A belt's steel tongue slides into a pod and must latch by itself, then let go when this button is pressed. A second button holds the tongue's other edge. The belt pulls 100 N, so 50 N comes here.

Datum: centre of the shell's opening, on the ledge at its inner end. x points the way the tongue leaves, y away from the tongue.

- Opening: 21.5 × 9.5 mm, corners 3.75, narrowing by 0.5° a side toward the skin.
- Outer skin: about 12 mm ahead of the ledge, falling away 23° along x and 37° along y.
- Tongue: 0.1 to 1.6 mm behind the ledge, edge at y −6.3, with a notch 3 mm deep from x −4 to 2.
- Spring: 4 mm outside, 14.8 mm long as fitted, standing on a wall 4.8 mm behind the ledge.

Wet and dusty. 4,000 a year.

Acetal slides in the shell's opening without grease and is stiff enough for the latch, so body, pawl and stops are one moulding.

The pawl reaches 2.8 mm into the notch. Its inner face is square and holds the tongue. Its outer face is a ramp, so the arriving tongue pushes the button back by itself. The 50 N acts about 3.2 mm out from the button's flank and bends the pawl to about 25 MPa.

The back stands 2.6 mm behind the ledge, which leaves 2.2 mm of travel to the wall. Fully pressed, the pawl clears the tongue by 0.6 mm. Ears at both ends lie behind the ledge and keep the spring from pushing the button out.

The body is 21 × 9 mm, 0.25 mm clear all round, and its face is cut to the skin's slope, a little proud of it. A 4.7 mm bore takes the spring. Two pockets beside it thin the thick middle, so that the face doesn't sink.

The part in CadQuery (millimetres):

```python
"""Button A. x and y are the brief's; z points out to the skin, and the ledge is at z = -29."""

import cadquery as cq

BUTTON_V, BUTTON, BUTTON_FACE_Y, BUTTON_SLOPE = 17.3, (21, 9, 3.5), 15.5, (0.42, 0.75)
LATCH_Y = 29
PAWL_T = 2.6
BUTTON_SEAT_Y = 19
NOTCH_FROM, NOTCH_TO, NOTCH_V = -4, 2, 8

BACK = -LATCH_Y - PAWL_T


def oblongs(width, height, radius, centres=((0, 0),)):
    """Rectangles with rounded corners."""
    return cq.Sketch().push(list(centres)).rect(width, height).reset().vertices().fillet(radius).reset()


def beyond_face(behind=0):
    """The space outside the sloping button face, or outside a plane behind it."""
    face = cq.Plane(origin=(0, 0, -BUTTON_FACE_Y), xDir=(1, 0, -BUTTON_SLOPE[0]), normal=(*BUTTON_SLOPE, 1))
    return cq.Workplane(face).workplane(offset=-behind).rect(80, 80).extrude(40)


def button_hollows():
    back = cq.Workplane("XY", origin=(0, 0, BACK))
    pockets = (
        back.placeSketch(oblongs(5.4, BUTTON[1] - 2.8, 2, [(6.3, 0), (-6.3, 0)]))
        .extrude(-BACK, taper=0.5)
        .cut(beyond_face(1.6))
    )
    seat = cq.Workplane("XY", origin=(0, 0, BACK)).circle(4.7 / 2).extrude(-BUTTON_SEAT_Y - BACK, taper=0.5)
    return pockets, seat


def make_button_a():
    """A belt release. Its pawl stands in a notch of the tongue, and a ramp lets the tongue in."""
    button = (
        cq.Workplane("XY", origin=(0, 0, BACK))
        .placeSketch(oblongs(*BUTTON))
        .extrude(-BACK, taper=0.5)
        .cut(beyond_face())
        .faces(">Z")
        .edges()
        .fillet(0.8)
    )
    ledge = cq.Workplane("XY", origin=(0, 0, BACK)).rect(BUTTON[0] + 2.4, 3).extrude(PAWL_T)
    pawl = (
        cq.Workplane("XZ")
        .polyline([
            (NOTCH_FROM + 0.2, BACK),
            (NOTCH_TO - 0.2, BACK),
            (NOTCH_TO - 0.2, BACK + 0.4),
            (NOTCH_FROM + 2.2, -LATCH_Y),
            (NOTCH_FROM + 0.2, -LATCH_Y),
        ])
        .close()
        .extrude(BUTTON_V - NOTCH_V - 0.2)
    )
    button = button.union(ledge).union(pawl)
    for hollow in button_hollows():
        button = button.cut(hollow)
    return button


result = make_button_a()
```
